Each moving contact of a 63 A transfer switch is a pair of arms that share the current. Design one arm. Datum: its 3 mm pivot pin, contact closed; "behind" is toward the fixed tip.
- Moving tip: 2.5 x 6 mm, its back 6 mm behind the pin and 8.5 mm inward.
- Spring: 4.2 mm across, 6.5 mm inward, 0.7 mm sideways from the arm's middle, away from the other arm, pushing rearward with 26 N at about 13 mm long. Its floor is 13 mm in front of the pin.
- Braid: ferrule 3.8 wide, 4.4 thick, 5 long, 0.5 mm sideways from the arm's middle, away from the other arm. The rope leaves 19.5 mm outward and 2.4 mm behind, leaning 10.5° rearward.
- Both arms and a 0.5 mm washer share a 5.8 mm slot.
- On opening, the arm turns 10.5° in its carrier and rests on a flat heel, 3.5 mm in front of the pin.
- Fault, per pair: 10 kA for 30 ms; at 17 kA peak each tip is repelled with 24 N and must stay shut.
- 160,000 a year.

The hard requirement is the 17 kA peak. The spring gives 26 x 6.5 / 8.5 = 20 N at the tip, less than the 24 N of repulsion. So I let the arm run on about 19 mm beyond the pivot. The fault's field presses on this long tail and adds an estimated 18 N at the tip, still to be tested.

The arm is blanked from 2.5 mm copper, so that two and their washer fit the slot with 0.3 mm of play. The eye is reamed to 3.2 mm, and the arm is silvered.

The spring's seat lies level with the pivot. As the arm turns, the seat then moves along the spring and hardly rubs across it.

The tail's front edge slants by 10.5°, so it lands flat on the heel. A step in its end takes the ferrule, which is welded to a tongue 3.5 mm wide. That is the smallest section: 5,000 / (3.5 x 2.5) = 571 A/mm², which warms it by about 50 K in 30 ms.

The model, in CadQuery:

```python
"""Contact arm. The ferrule is welded into the step of its tail.

The origin lies on the axis of the contact's shaft, 11.5 in front of the pivot pin and 8.5 outward; y runs rearward, z outward.
"""

from math import cos, radians, sin, tan
import cadquery as cq

ARM_THICK, ARM_FRONT, ARM_REAR, ARM_PAD, ARM_HEEL, ARM_TAIL, ARM_TONGUE = 2.5, 8, 15, 17.5, 6, 5.5, 3.5
ARM_PIVOT = (11.5, -8.5)
ARM_EYE = 3.2
WIPE = 10.5
ARM_STEP = ARM_FRONT + (ARM_HEEL - ARM_PIVOT[1]) * tan(radians(WIPE))  # the tail's edge lies flat on the carrier when open
TIP_AT = -17
SPRING_AT = -15
SPRING_SEAT = ARM_PIVOT[0]
FERRULE_THICK = 4.4


def polar(centre, radius, angle):
    return centre[0] + radius * cos(radians(angle)), centre[1] + radius * sin(radians(angle))


def on_tail(behind, along):
    """A place on an arm's tail, from its heel: behind its slanted edge, and along it."""
    return polar(polar((ARM_STEP, ARM_HEEL), behind, -WIPE), along, 90 - WIPE)


def extrude_x(corners, x0, x1):
    """A polygon in (y, z); a third number rounds that corner."""
    body = (
        cq.Workplane("YZ", origin=(x0, 0, 0))
        .polyline([c[:2] for c in corners])
        .close()
        .extrude(x1 - x0)
    )
    for y, z, radius in (c for c in corners if len(c) == 3):
        corner = cq.selectors.NearestToPointSelector(((x0 + x1) / 2, y, z))
        body = body.edges(corner).fillet(radius)
    return body


back, toe = FERRULE_THICK + ARM_TONGUE, TIP_AT - 4
front = [(SPRING_SEAT, toe, 2), (SPRING_SEAT, SPRING_AT + 2.8, 1), (ARM_FRONT, ARM_PIVOT[1] - 2, 2), (ARM_FRONT, ARM_PIVOT[1], 5)]
tail = [(0, 0, 0.5), (FERRULE_THICK, 0, 0.5), (FERRULE_THICK, ARM_TAIL, 0.5), (back, ARM_TAIL, 2), (back, -1, 3)]
rear = [(ARM_REAR, -3, 3), (ARM_REAR, TIP_AT + 7.5, 3), (ARM_PAD, TIP_AT + 3), (ARM_PAD, toe, 0.8)]

arm = extrude_x(
    [*front, *[(*on_tail(behind, along), radius) for behind, along, radius in tail], *rear],
    -ARM_THICK / 2,
    ARM_THICK / 2,
)
eye = (
    cq.Workplane("YZ", origin=(-ARM_THICK, 0, 0))
    .moveTo(*ARM_PIVOT)
    .circle(ARM_EYE / 2)
    .extrude(2 * ARM_THICK)
)

result = arm.cut(eye)
```
